This is the upright of a sprue picker: it turns by hand on a 170 mm ring and carries a swinging beam. From the turning axis at its underside (x towards the beam, z up) it takes a 30 mm king bolt with a 47 mm thrust bearing at z 24; a sprung lock pin at x 73 with a 15.4 mm collar and 8.9 mm stem; two 62 × 16 mm ball bearings centred at x −63 and 52, on an axis along x at z 421; an M12 cylinder stud seated at x −69.5, z 37; and, on side faces 118 mm apart, a valve panel (M5 at x −41 and 35, z 203 and 406, and for its manifold z 288 and 352; M3 for its dump valve at x −20, z 230 and x 10, z 214) with two 28 mm sockets (x 27, z 66 and 126), an M22 × 1.5 mains inlet (x 27, z 169), a 28 mm hole for the leads (x 33, z 240) and, inside, an M4 screw that earths the column (x 15, z 283), and opposite it a control box (M5 at x ±42, z 158 and 353), wired through the column. Loads are 2.7 kN on the front bearing, 630 N on the stud and 240 N m about the turning axis, for 600 columns a year.

So many seats on one hollow body point to a cored sand casting, in A356. It parts on the mid-plane between the two side faces. Those faces then lie square to the pull and need no draft, so panel and box sit flat; front and rear taper by 1.2°.

The loads are light for a box 126 × 118 mm. The 8 mm walls serve the M5 threads, which get 1.6 diameters. Three gussets a side brace the flange.

Both bearing seats are bored in one pass from the front, so they line up. The rear mouth is opened to 62.5 mm for 11 mm, and the rear bearing goes in freely up to its seat. Bosses inside the hollow back up the front bearing, the king bolt and the M12 thread. A 64 × 140 mm window behind the control box lets the leads through, and the king bolt, 122 mm long with its head inside, goes in by it.

CAD program (CadQuery, mm):

```python
"""Column. z is counted from the press's platen, 142 below the column's underside."""

import math
import cadquery as cq

BOTH = (-1, 1)
AXIS_Z = 563  # swing axis over the platen
PITCH = {3: 0.5, 4: 0.7, 5: 0.8, 6: 1, 8: 1.25, 10: 1.5, 12: 1.75, 24: 3}
LEAD_IN, BEARING_GRIP = 0.5, 0.01  # the swing bearings are C3, in K7 bores
DRAFT = math.tan(math.radians(1.2))  # sand castings part on the plane y = 0
FLANGE_D = 170
COLUMN_Z = 142
FLANGE_TOP = 158
KING_D = 30
KING_SEAT_Z = 166
KING_SEAT_D = 48
STOP_R = 73
STOP_BOSS_W = 24
STOP_BOSS_Z = 171
STOP_SEAT_X = 66
STOP_STEM_D = 9
STOP_LIFT = 6.5
STOP_COLLAR_D, STOP_COLLAR_Z, STOP_POCKET_D, STOP_POCKET_Z = 15.5, 147, 13, 165
COLUMN_L, COLUMN_W, COLUMN_TOP, COLUMN_R, COLUMN_WALL = 126, 118, 619, 12, 8
COLUMN_SIDE = COLUMN_W / 2
FLANGE_FLAT = -75  # clears the swing cylinder's eye
GUSSETS, GUSSET_T, GUSSET_H = (-42, 0, 42), 8, 15
BOSS_D, BOSS_FRONT, BOSS_REAR = 88, 72, -83
WINDOW_W, WINDOW_H, WINDOW_Z = 64, 140, 400  # behind the control box
SOCKET_X = 27
SOCKET_ZS = (208, 268)
SOCKET_HOLE = 28
SOCKET_PITCH = 29
MAINS_Z = 311
MAINS_THREAD = 22
GROMMET_AT = (33, 382)  # the leads enter here, through the valve panel
COLUMN_EARTH_AT = (15, 425)  # inside, opposite the window
BOX_SCREWS = [(s * 42, z) for s in BOTH for z in (300, 495)]
BEARING_D = 62
BEARING_B = 16
CAP_SPIGOT = 12
CAP_PCD = 74
REAR_MOUTH_D, REAR_MOUTH_L = 62.5, 11  # both seats are bored in one pass from the front
BEARING_FRONT = BOSS_FRONT - CAP_SPIGOT
PIVOT_Z = 179
SWING_CYL_X = -89
STUD_D = 12
STUD_COLLAR = 11
STUD_JOURNAL = 17
STUD_BOSS_X = SWING_CYL_X + STUD_JOURNAL / 2 + STUD_COLLAR
COVER_X = -3
SUPPLY_AIR_X = 2  # regulator's outlet, dump valve and manifold's inlet; it leaves 32 across for a plug in each socket
DUMP_Z = 364
DUMP_SCREWS = [(-22, 8), (8, -8)]
MANIFOLD_Z = 462
PLATE_SCREWS = [(COVER_X + s * 38, z) for s in BOTH for z in (345, 548)]
MANIFOLD_SCREWS = [(COVER_X + s * 38, z) for s in BOTH for z in (MANIFOLD_Z - 32, MANIFOLD_Z + 32)]


def bore(*corners):
    """A hole of (radius, depth) corners, sunk along -z."""
    outline = [(0, 0), *[(r, -depth) for r, depth in corners]]
    return cq.Workplane("XZ").polyline(outline).close().revolve(360, (0, 0, 0), (0, 1, 0)).val()


def seat(d, depth):
    """A reamed or bored hole with its lead-in."""
    return bore((d / 2 + LEAD_IN, 0), (d / 2, LEAD_IN), (d / 2, depth), (0, depth))


def tapped(d, depth):
    """A blind thread; the tap drill goes three pitches further."""
    pitch = PITCH[d]
    core, floor = round(d - pitch + 0.01, 1) / 2, depth + 3 * pitch
    return bore((d / 2, 0), (d / 2, depth), (core, depth), (core, floor), (0, floor + core * math.tan(math.radians(20))))


def column_shell(wall, bottom):
    """The upright box with its barrel head, less wall on every side."""
    half, side = COLUMN_L / 2 - wall, COLUMN_SIDE - wall
    centre = COLUMN_TOP - COLUMN_SIDE
    diagonal = side * math.sqrt(0.5)
    drafted = half - (side + 1) * DRAFT
    plan = (
        cq.Workplane("XY")
        .polyline([(half, 0), (drafted, side + 1), (-drafted, side + 1), (-half, 0)])
        .close()
        .extrude(COLUMN_TOP + 1)
    )
    return (
        cq.Workplane("YZ")
        .moveTo(0, bottom)
        .lineTo(side, bottom)
        .lineTo(side, centre)
        .threePointArc((diagonal, centre + diagonal), (0, centre + side))
        .close()
        .extrude(half + 1, both=True)
        .intersect(plan)
        .edges()
        .filter(lambda e: abs(e.Center().x) > half / 2 and e.Center().y > 1 and e.Center().z > bottom + 1)
        .fillet(max(COLUMN_R - wall, 5))
        .mirror("XZ", union=True)
    )


def column_body():
    """The outside of the column."""
    rim, top = FLANGE_D / 2, STOP_BOSS_Z + 2.5
    rise = rim * DRAFT
    wide = rim + 5
    eaves = FLANGE_TOP - 5 * DRAFT
    flange = (
        cq.Workplane("YZ", origin=(FLANGE_FLAT, 0, 0))
        .polyline([(-wide, COLUMN_Z), (wide, COLUMN_Z), (wide, eaves), (0, FLANGE_TOP + rise), (-wide, eaves)])
        .close()
        .extrude(wide - FLANGE_FLAT)
        .intersect(cq.Workplane("XY", origin=(0, 0, COLUMN_Z - 10)).circle(rim).extrude(top - COLUMN_Z + 10))
    )
    body = (
        column_shell(0, FLANGE_TOP - 5)
        .union(flange)
        .edges(
            cq.selectors.BoxSelector(
                (-COLUMN_L / 2 - 1, -COLUMN_SIDE - 1, FLANGE_TOP - 1),
                (COLUMN_L / 2 + 1, COLUMN_SIDE + 1, FLANGE_TOP + 3),
                boundingbox=True,
            )
        )
        .fillet(3)
    )

    w = STOP_BOSS_W / 2
    stop_boss = (
        cq.Workplane("YZ", origin=(COLUMN_L / 2 - 4, 0, 0))
        .polyline([(w, FLANGE_TOP), (w, top), (0, top + rise / 4), (-w, top), (-w, FLANGE_TOP)])
        .close()
        .extrude(wide - COLUMN_L / 2 + 4)
        .intersect(cq.Workplane("XY", origin=(0, 0, FLANGE_TOP)).circle(rim).extrude(top + 2 - FLANGE_TOP))
    )
    body = body.union(stop_boss)

    for x in GUSSETS:
        reach = 11 if x else 18
        for s in BOTH:
            gusset = (
                cq.Workplane("XZ", origin=(x, s * (COLUMN_SIDE - 1), FLANGE_TOP - 2))
                .rect(GUSSET_T + 1, GUSSET_H + 3, centered=(True, False))
                .workplane(offset=-s * (reach + 1))
                .rect(GUSSET_T - 1, 2.5, centered=(True, False))
                .loft(combine=False)
            )
            body = body.union(gusset)

    for face, z, d in ((BOSS_FRONT, AXIS_Z, BOSS_D), (BOSS_REAR, AXIS_Z, BOSS_D), (STUD_BOSS_X, PIVOT_Z, 30)):
        start = math.copysign(COLUMN_L / 2 - 5, face)
        body = body.union(cq.Workplane("YZ", origin=(start, 0, z)).circle(d / 2).extrude(face - start))

    def on_root(p):
        return abs(math.hypot(p.y, p.z - AXIS_Z) - BOSS_D / 2) < 0.02 and abs(abs(p.x) - COLUMN_L / 2) < 2

    return body.edges().filter(lambda e: all(on_root(p) for p in e.positions([0, 0.5, 1]))).fillet(3)


def column_room():
    """The cored hollow with its window, round the bosses of the front bearing, the king bolt and the cylinder's stud."""
    floor = FLANGE_TOP - 2
    king_boss = cq.Solid.makeCone(32, 27, KING_SEAT_Z + 1.5 - (floor - 1), cq.Vector(0, 0, floor - 1), cq.Vector(0, 0, 1))
    bearing_boss = cq.Solid.makeCone(
        BOSS_D / 2,
        BEARING_D / 2 + 8,
        COLUMN_L / 2 - BEARING_FRONT + BEARING_B + 2,
        cq.Vector(COLUMN_L / 2, 0, AXIS_Z),
        cq.Vector(-1, 0, 0),
    )
    stud_boss = cq.Solid.makeCone(17, 13, 14, cq.Vector(-COLUMN_L / 2, 0, PIVOT_Z), cq.Vector(1, 0, 0))
    window = (
        cq.Workplane("XZ", origin=(0, COLUMN_SIDE + 25, WINDOW_Z))
        .rect(WINDOW_W, WINDOW_H)
        .extrude(37)
        .edges("|Y")
        .fillet(12)
    )
    return (
        column_shell(COLUMN_WALL, floor)
        .faces("<Z")
        .edges()
        .fillet(4)
        .cut(king_boss)
        .edges(cq.selectors.NearestToPointSelector((0, 0, floor)))
        .fillet(3)
        .cut(bearing_boss)
        .cut(stud_boss)
        .union(window)
    )


through = COLUMN_WALL + 2
front_face = cq.Workplane("YZ", origin=(BOSS_FRONT, 0, AXIS_Z))
rear_face = cq.Workplane("ZY", origin=(BOSS_REAR, 0, AXIS_Z))
panel = cq.Workplane("XZ", origin=(0, -COLUMN_SIDE, 0))
socket_screws = [
    (SOCKET_X + s * SOCKET_PITCH / 2, z + t * SOCKET_PITCH / 2) for z in SOCKET_ZS for s in BOTH for t in BOTH
]
dump_screws = [(SUPPLY_AIR_X + x, DUMP_Z + z) for x, z in DUMP_SCREWS]

column = column_body().cut(column_room())

# swing bearings and their caps
column = (
    column.copyWorkplane(front_face)
    .cutEach(lambda loc: seat(BEARING_D - BEARING_GRIP, BOSS_FRONT - BOSS_REAR).moved(loc), True)
    .copyWorkplane(rear_face)
    .cutEach(lambda loc: seat(REAR_MOUTH_D, REAR_MOUTH_L).moved(loc), True)
)
for cap_face in (front_face, rear_face):
    column = (
        column.copyWorkplane(cap_face)
        .polarArray(CAP_PCD / 2, 45, 360, 4)
        .cutEach(lambda loc: tapped(5, 10).moved(loc), True)
    )

# king bolt, stop and the swing cylinder's stud
column = (
    column.copyWorkplane(cq.Workplane("YX", origin=(0, 0, COLUMN_Z)))
    .cutEach(lambda loc: seat(KING_D, KING_SEAT_Z - COLUMN_Z).moved(loc), True)
    .copyWorkplane(cq.Workplane("XY", origin=(0, 0, KING_SEAT_Z + 3)))
    .hole(KING_SEAT_D, 3)
    .cut(
        cq.Workplane("XY", origin=(STOP_SEAT_X, 0, STOP_BOSS_Z)).box(
            FLANGE_D - STOP_SEAT_X, 2 * STOP_BOSS_W, 10, centered=(False, True, False)
        )
    )
)
stop_face = cq.Workplane("YX", origin=(STOP_R, 0, COLUMN_Z))
column = (
    column.copyWorkplane(stop_face)
    .cutEach(lambda loc: seat(STOP_COLLAR_D, STOP_COLLAR_Z + STOP_LIFT - COLUMN_Z).moved(loc), True)
    .copyWorkplane(stop_face)
    .hole(STOP_POCKET_D, STOP_POCKET_Z - COLUMN_Z)
    .copyWorkplane(stop_face)
    .hole(STOP_STEM_D, STOP_BOSS_Z - COLUMN_Z)
    .copyWorkplane(cq.Workplane("ZY", origin=(STUD_BOSS_X, 0, PIVOT_Z)))
    .hole(STUD_D, 24)
)

# sockets, leads and screws through the walls
for d, points in (
    (SOCKET_HOLE, [*[(SOCKET_X, z) for z in SOCKET_ZS], GROMMET_AT]),
    (MAINS_THREAD, [(SOCKET_X, MAINS_Z)]),
    (3, socket_screws + dump_screws),
    (4, [COLUMN_EARTH_AT]),
    (5, PLATE_SCREWS + MANIFOLD_SCREWS),
):
    column = column.copyWorkplane(panel).pushPoints(points).hole(d, through)
column = (
    column.copyWorkplane(cq.Workplane("XZ", origin=(0, COLUMN_SIDE, 0)))
    .pushPoints(BOX_SCREWS)
    .circle(5 / 2)
    .cutBlind(through)
)

result = column
```
